- Purpose: one on each side carries the nose camera of a quadcopter and lets it tilt.
- Datum: x forward from the aircraft's centre, heights from the bottom plate's top face.
- Camera: 19 mm wide and 7 g, with M2 threads 4 mm deep in its sides. It pivots at x = 76.3, height 14.5. Along its line of sight the body reaches 5 mm ahead of the pivot and the lens 18.5 mm. An M2 × 6 screw with a 0.3 mm washer clamps it from each side.
- Below: a 2 mm plate that may be cut through. Above: a screwed-on plate, 26 mm higher, reaching forward to about x = 80.
- Beside it, at x = 71, a post leaves 3.5 mm between itself and the camera's side.
- A clamp plate ends at x = 42.
- It should give the camera some cover in a crash, with little mass.
- 40,000 a year, the two sides together.

Between camera and post there is room for a flat plate only, so that is what I use: 2.5 mm phenolic laminate, routed. It leaves 1 mm to the post, and the screw gets 6 − 0.3 − 2.5 = 3.2 mm of the camera's 4 mm thread.

Brackets would add mass and screws. Instead two tabs, 6 mm long and 2 mm deep, drop into slots in the bottom plate at x = 53 and 75. The body is 26.04 mm high, a trace more than the room, so the top plate clamps it when it is screwed down. Round reliefs of 1.2 mm radius beside each tab let its shoulders sit flat.

The camera screw has a 2.2 mm hole. Ahead of it the plate runs out to a point at x = 91, which covers the camera's body but not the tip of its lens. A window behind saves mass.

CAD program (FreeCAD, mm):

```python
"""Cheek, drawn lying flat: x forward, y the height above the bottom plate's top face, z the thickness.

CAMERA_Z and Z_DECK count from the ground, on which the aircraft stands with a guard under its bottom plate.
"""

import math
import FreeCAD as App
import Part
from FreeCAD import Vector

SIDES = (-1, 1)
GUARD_T = 2.5
BOTTOM_T = 2
CHEEK_T = 2.5
ROOM_H = 26
Z_DECK = GUARD_T + BOTTOM_T
M2_CLEAR = 2.2
CAMERA_X = 76.3
CAMERA_Z = 19
CHEEK_H = ROOM_H + 0.04  # a little over the standoffs, so that the top plate clamps it
CHEEK_OUTLINE = [(43, 0, 0), (85.5, 0, 1), (80.5, 8.5, 1.5), (91.5, 15, 1.5), (87, 22.5, 12), (80, CHEEK_H, 4), (43, CHEEK_H, 1)]
CHEEK_WINDOW = [(45.5, 3, 2), (64, 3, 2), (64, 17, 2), (50, 17, 2), (45.5, 8.5, 2)]
TAB_X = (53, 75)
TAB_L = 6
TAB_RELIEF = 1.2


def rounded(corners):
    """A flat outline with a radius at each corner."""
    points, bends = [Vector(x, y, 0) for x, y, r in corners], []
    for k, at in enumerate(points):
        r = corners[k][2]
        back, on = (points[k - 1] - at).normalize(), (points[(k + 1) % len(points)] - at).normalize()
        half = back.getAngle(on) / 2
        reach, cut = r / math.tan(half), r / math.sin(half) - r
        bends.append((at + back * reach, at + (back + on).normalize() * cut, at + on * reach))
    edges = []
    for bend, following in zip(bends, bends[1:] + bends[:1]):
        if (bend[2] - bend[0]).Length > 0:
            edges.append(Part.Arc(*bend).toShape())
        edges.append(Part.LineSegment(bend[2], following[0]).toShape())
    return Part.Face(Part.Wire(edges))


cheek = rounded(CHEEK_OUTLINE).extrude(Vector(0, 0, CHEEK_T))
cheek = cheek.cut(rounded(CHEEK_WINDOW).extrude(Vector(0, 0, CHEEK_T)))
for x in TAB_X:
    for s in SIDES:
        # relief beside each tab
        cheek = cheek.cut(Part.makeCylinder(TAB_RELIEF, CHEEK_T, Vector(x + s * (TAB_L / 2 + TAB_RELIEF), 0, 0)))
tabs = [Part.makeBox(TAB_L, BOTTOM_T, CHEEK_T, Vector(x - TAB_L / 2, -BOTTOM_T, 0)) for x in TAB_X]
cheek = cheek.multiFuse(tabs).removeSplitter()
cheek = cheek.cut(Part.makeCylinder(M2_CLEAR / 2, CHEEK_T, Vector(CAMERA_X, CAMERA_Z - Z_DECK, 0)))

result = cheek
Part.show(result)
```
